- Joins two 18 mm aluminium tubes at right angles in a drone's landing gear: one runs through, the other ends at the joint.
- Datum: the through tube's axis.
- The ending tube stops 15 mm from it and has a 3.4 mm cross hole 26 mm from it, square to both tubes. The through tube has a 3.4 mm hole in line with the ending tube.
- The joint must slide along the through tube to its place, then hold without rattle.
- Some joints sit on the skids, where the ending tube leans 14° from upright, with the ground 15 mm below the axis; they must stay 2 mm clear of it.
- Hard landing: the ending tube pushes with 335 N or pulls with 450 N.
- Mud, spray and vibration. No welding, so that tubes can be replaced.
- 3,000 a year.

Sliding on freely and then holding tight calls for bores with play that screws can close. I turn the body from 6061-T6 bar, 22 mm across, bore the socket, cross-bore for the through tube, and slit both. Both bores are 18.2 mm.

The socket is 23 mm deep, from 15 to 38 mm. An M3 screw and nut across it close its 1.5 mm slit and pin the tube: the 450 N pull in double shear is 450 / (2 x 5 mm2) = 45 MPa. Shallow spot faces seat head and nut.

A countersunk M3 screw enters from the back, passes through the through tube, and threads into the 5.9 mm web between the bores. It shuts the second slit and stops the joint from turning.

The back is only 11 mm from the axis and rounded by 7.5 mm, which keeps it 3.3 mm off the ground at the lean of 14°. The walls are thin, 1.9 mm, so they can flex shut.

CAD program (CadQuery, mm):

```python
"""Tee. One tube passes through the strap along x, the other ends in the socket along z. Both are slit, and a screw draws each shut."""

import cadquery as cq

LEG_D = 18
TEE_D, TEE_BACK, TEE_SEAT, TEE_MOUTH, TEE_ROUND, TEE_SCREW_IN = 22, 11, 15, 38, 7.5, 12
TEE_BORE = LEG_D + 0.2
TEE_SLIT, TEE_SLIT_DEPTH, TEE_SAW, TEE_SPOT, TEE_FLAT = 1.5, 21, 63, 8, 10.6
CLEAR = {3: 3.4, 4: 4.5, 5: 5.5}
SUNK_HEAD = {3: 6.72, 4: 8.96, 5: 11.2}  # ISO 10642

mouth = TEE_MOUTH

r, screw_z = TEE_D / 2, mouth - TEE_SCREW_IN
part = (
    cq.Workplane("XY", origin=(0, 0, -TEE_BACK))
    .circle(r)
    .extrude(TEE_BACK + mouth)
    .faces("<Z")
    .edges()
    .fillet(TEE_ROUND)
    .faces(">Z")
    .edges()
    .chamfer(0.5)
)

# the socket with its lead-in, and the sunk screw in the back
part = part.faces(">Z").workplane(origin=(0, 0, mouth)).cskHole(TEE_BORE, TEE_BORE + 2 * 0.5, 90, depth=mouth - TEE_SEAT)
part = part.cut(cq.Workplane("YZ").circle(TEE_BORE / 2).extrude(r, both=True))
part = part.faces("<Z").workplane(origin=(0, 0, -TEE_BACK)).cskHole(CLEAR[3], SUNK_HEAD[3], 90, depth=TEE_BACK)
part = part.cut(cq.Workplane("XY").circle(3 / 2).extrude(TEE_SEAT))

# the socket's screw
across = cq.Workplane("XZ", origin=(0, 0, screw_z))
part = part.cut(across.circle(CLEAR[3] / 2).extrude(r, both=True))
for s in (-1, 1):
    part = part.cut(across.workplane(offset=s * TEE_FLAT).circle(TEE_SPOT / 2).extrude(s * (r - TEE_FLAT)))

# the socket's slit, as a saw leaves it
part = part.cut(
    cq.Workplane("XZ", origin=(0, 0, mouth - TEE_SLIT_DEPTH + TEE_SAW / 2))
    .circle(TEE_SAW / 2)
    .extrude(TEE_SLIT / 2, both=True)
)
part = part.cut(cq.Workplane("XY", origin=(0, -TEE_D / 2, 0)).box(TEE_D, TEE_D, TEE_SLIT))  # the strap's

result = part
```
